A controller's connector panel keeps a place free for a third serial port. Until that port is fitted, a marking must show that the blank place is intended.
- Surface: flat anodised aluminium, not cut at this place.
- Datum: the panel screw beside the place, whose head is 5.6 mm across. x runs away from it along the port, y towards the next connector.
- Free area: x 2.8 to 40, y -13 to 12; beyond it are the well's wall, a bend with its relief slot and the next plug's hood.
- The port would be 30.8 x 12.5 mm, centred at x 12.5, y 0.
- Wiped with isopropanol and water in a clean room; it must not shed or peel.
- 600 a year.

Nothing loads the marking except wiping, so a self-adhesive film is enough. PET stands up to isopropanol and doesn't shed fibres as paper would.

It measures 29 x 12 mm, close to the port's own flange, so it reads as a port's place. Centred on the port it would run under the screw head, so it sits at x 17.8 and clears the head by 0.5 mm.

The film is 0.5 mm thick and cut with a steel-rule die. Corners have 1 mm radii, because sharp ones lift first when wiped. One corner is cut off by 3 mm.

CAD program (OpenSCAD, mm):

```openscad
// Port label. Self-adhesive film on the place of a third serial port, which is left uncut.
// The origin is the middle of the adhesive face, which lies at x 17.8, y 0 from the panel screw.

$fn = 96;

LABEL = [29, 12, 0.5];
LABEL_R = 1;
LABEL_CUT = 3;
LABEL_CORNERS = [
    [-LABEL[0] / 2, -LABEL[1] / 2],
    [LABEL[0] / 2, -LABEL[1] / 2],
    [LABEL[0] / 2, LABEL[1] / 2 - LABEL_CUT],
    [LABEL[0] / 2 - LABEL_CUT, LABEL[1] / 2],
    [-LABEL[0] / 2, LABEL[1] / 2]
];

module label() {
    linear_extrude(height = LABEL[2])
        offset(r = LABEL_R)
            offset(delta = -LABEL_R)
                polygon(LABEL_CORNERS);
}

label();
```
